- Carries a drone motor's magnet ring and propeller on its shaft. Heights are measured up from the propeller's seat.
- Magnet ring: steel, 114.4 mm inside and 118.4 mm outside; its lower end is at 6.5 mm.
- Shaft: stainless, 14.05 js6, with an 18 mm collar whose underside is at 13.5 mm.
- Fixed bearing housing above: 28 mm bore, 33 mm outside, ending at 12 mm. A circlip sits in it from 14.8 mm up.
- Propeller: four M4 screws on a 32 mm circle. Two 3 mm dowels on a 34 mm circle stand 20 degrees to one side of the blades' line for one hand and to the other side for the opposite hand; the screws stand at 45 degrees to that line. A wrong propeller must not seat.
- 6.2 N m, 174 N upward thrust and 4,100 rpm, up to 80 K above room temperature.
- Cooling air must pass, and the rotor must be balanced after assembly.
- 400 a year.

Concentricity comes first, so ring seat, bore and propeller face are turned; windows and holes are milled afterwards. 6061-T6 keeps the spinning mass low.

The 14 H7 bore has at least 0.026 mm of interference on the shaft. Heat takes away only 0.007 mm. A 24 mm boss reaches up into the bearing housing and makes the bore 13.5 mm long, against the propeller's tilting. Its end meets the collar, so thrust doesn't load the press fit.

A 114.36 mm spigot centres the magnet ring for gluing. Six windows pass air through the 5 mm web and leave spokes at least 8 mm wide. Each spoke has an M3 thread near the rim for a balancing screw.

Two dowels share 6.2 N m at 17 mm radius, or 182 N each. Both hands' pairs of holes are there, so one bell serves all motors. They are blind, so a wrong propeller can't push the dowels in.

CAD program (build123d, mm):

```python
"""Bell. Its origin lies on the axis, 59 mm above the propeller's seat, with z up; MOTOR_H and the sizes named TOP and LOW are depths under it."""

import math
from build123d import *

LEAD_IN = 0.5
DOWEL_L = 8
DOWEL_PRESS = 0.02  # a dowel's seat is reamed that much under size, so that every m6 pin is tight in it
MOTOR_D = 118.4
MOTOR_H = 59
WINDOW_R = 3.5
RING_ID = 114.4
RING_LOW = 52.5
RING_GLUE = 0.04
BELL_TOP, BELL_LOW, BELL_HUB_D, BELL_BORE = 50, 55, 44, 14
BELL_BOSS_D, BELL_BOSS_TOP = 24, 45.5  # gives the shaft's seat its length, against the blades' tilting moment
BELL_WINDOWS, BELL_WINDOW = 6, (29, 53, 22)
BALANCE_PCD = 107  # an M3 in each spoke: every rotor is balanced to G2.5 by set screws there, which are not drawn
PROP_PCD = 32
KEY_D, KEY_PCD, KEY_ANGLE, KEY_OUT = 3, 34, 20, 3  # two dowels drive it; each hand has its own pair, so that it seats only on its motor and face up
KEY_SEAT, KEY_DRILL, KEY_DRILLED = DOWEL_L - KEY_OUT, 2.8, 5.5  # their holes in the bell are blind, so that a wrong propeller cannot push them in
FLIP = Rot(180, 0, 0)
SIDES = (-1, 1)


def square(pitch):
    return [(x * pitch / 2, y * pitch / 2) for x, y in ((1, 1), (-1, 1), (-1, -1), (1, -1))]


PROP_BOLTS = square(PROP_PCD / math.sqrt(2))


def turned(profile):
    """A round piece from its section: radius, and depth under its origin."""
    with BuildPart() as piece:
        with BuildSketch(Plane.XZ):
            Polygon(*[(r, -depth) for r, depth in profile], align=None)
        revolve(axis=Axis.Z)
    return piece.part


RIM_OUT = MOTOR_D / 2


def window_corners(inner, outer, half_angle):
    """A window between two spokes, about +x."""
    cos, sin = math.cos(math.radians(half_angle)), math.sin(math.radians(half_angle))
    return [(inner * cos, -inner * sin), (outer * cos, -outer * sin), (outer * cos, outer * sin), (inner * cos, inner * sin)]


def windows(count, window):
    with BuildSketch() as one:
        Polygon(*window_corners(*window), align=None)
        fillet(one.vertices(), WINDOW_R)
    with BuildSketch() as ring:
        with PolarLocations(0, count):
            add(one.sketch)
    return ring.sketch


BELL_SPIGOT_R = (RING_ID - RING_GLUE) / 2
BELL_BOSS = [(BELL_BOSS_D / 2 - LEAD_IN, BELL_BOSS_TOP), (BELL_BOSS_D / 2, BELL_BOSS_TOP + LEAD_IN), (BELL_BOSS_D / 2, BELL_TOP - 1), (BELL_BOSS_D / 2 + 1, BELL_TOP)]
BELL_INNER = [*BELL_BOSS, (BELL_SPIGOT_R - LEAD_IN, BELL_TOP), (BELL_SPIGOT_R, BELL_TOP + LEAD_IN), (BELL_SPIGOT_R, RING_LOW), (RIM_OUT, RING_LOW)]
BELL_OUTER = [(RIM_OUT, BELL_LOW - 1.5), (RIM_OUT - 1.5, BELL_LOW), (BELL_HUB_D / 2 + MOTOR_H - BELL_LOW, BELL_LOW), (BELL_HUB_D / 2, MOTOR_H)]
BELL_INSIDE = [(BELL_BORE / 2, MOTOR_H), (BELL_BORE / 2, BELL_BOSS_TOP + LEAD_IN), (BELL_BORE / 2 + LEAD_IN, BELL_BOSS_TOP)]


def on_circle(pcd, count, start):
    angles = [math.radians(start + 360 * k / count) for k in range(count)]
    return [(pcd / 2 * math.cos(angle), pcd / 2 * math.sin(angle)) for angle in angles]


KEYS = {hand: on_circle(KEY_PCD, 2, hand * KEY_ANGLE) for hand in SIDES}  # 1 turns anticlockwise
BALANCE_HOLES = on_circle(BALANCE_PCD, BELL_WINDOWS, 180 / BELL_WINDOWS)

with BuildPart() as bell:
    add(turned(BELL_INNER + BELL_OUTER + BELL_INSIDE))
    extrude(windows(BELL_WINDOWS, BELL_WINDOW), amount=MOTOR_H, dir=(0, 0, -1), mode=Mode.SUBTRACT)
    with Locations(*PROP_BOLTS):
        Hole(4 / 2)  # M4
    with Locations(*[Pos(x, y, -MOTOR_H) * FLIP for x, y in KEYS[1] + KEYS[-1]]):
        Hole((KEY_D - DOWEL_PRESS) / 2, KEY_SEAT)
        Hole(KEY_DRILL / 2, KEY_DRILLED)
    with Locations(*BALANCE_HOLES):
        Hole(3 / 2)  # M3

result = bell.part
```
